Each fin of our indoor aircraft is thin sheet, stiffened by an upright carbon tube of 2 mm diameter. Something has to tie that post to the tail boom, a 3 mm carbon tube that runs fore and aft. That is your part.

Datum: the boom's axis, straight below the post. The fin's inner face lies in the vertical plane through the boom's axis. The post touches this face, so its axis is 1 mm inboard, and its lower end is 2.5 mm above the datum. The fin is cut away over the boom for 7.1 mm ahead of and behind the post, up to 2.5 mm above the datum. The tailplane's front edge, just below the boom, must stop against your part 7 mm behind the post.

The air pushes sideways on the fin with up to 0.6 N, some 50 mm above the boom. The part slides on from the boom's rear end. Both sides should use one shape. Six a year.

The side load gives 0.6 × 50 = 30 N mm at the boom. It has to pass from an upright tube into a round one that lies crosswise, so I print a sleeve with an upright channel in PA12.

The sleeve is 14 mm long: its rear end is then the tailplane's stop, and it fits the fin's cut-out. The bore is 3.3 mm as printed and the wall 0.8 mm, so the outside reaches 2.45 mm above the axis, just under the fin. Glued over 132 mm² at 1.5 mm radius, it feels about 0.15 MPa from the 30 N mm.

The channel rises to 10 mm and holds the post over 7.5 mm. It is open toward the fin, whose face closes it, so post, fin and foot are glued together at one place. The open side also lets the powder out. For the other side the piece is turned end for end.

CAD program (CadQuery, mm):

```python
"""Fin foot. A sleeve on the tail boom, with a channel for the fin's post; the fin closes the channel at x = 0."""

import cadquery as cq

GLUE, PRINT_PLAY = 0.1, 0.3  # play of the channel's depth, which the fin closes; of the bore and the channel's width, as printed
EYE_WALL = 0.8
TAIL_BOOM_D = 3
FIN_POST_D = 2
FOOT_L, FOOT_H = 14, 10  # the post's foot on the tail boom; the tailplane stops against it
FIN_POST_FLOOR = TAIL_BOOM_D / 2 + 1

bore, groove = (TAIL_BOOM_D + PRINT_PLAY) / 2, FIN_POST_D + PRINT_PLAY
post_w, channel_w = FIN_POST_D + 2 * GLUE + EYE_WALL, FIN_POST_D + GLUE

post = cq.Workplane("XY").box(post_w, groove + 2 * EYE_WALL, FOOT_H, centered=(False, True, False)).translate((-post_w, 0, 0))
channel = (
    cq.Workplane("XY")
    .box(channel_w, groove, FOOT_H, centered=(False, True, False))
    .translate((-channel_w, 0, FIN_POST_FLOOR))
)

foot = (
    cq.Workplane("XZ")
    .circle(bore + EYE_WALL)
    .extrude(FOOT_L / 2, both=True)
    .union(post)
    .cut(channel)
)
for end in ("<Y", ">Y"):
    foot = foot.faces(end).workplane(origin=(0, 0, 0)).cskHole(2 * bore, 2 * (bore + 0.3), 90, depth=FOOT_L)

result = foot
```
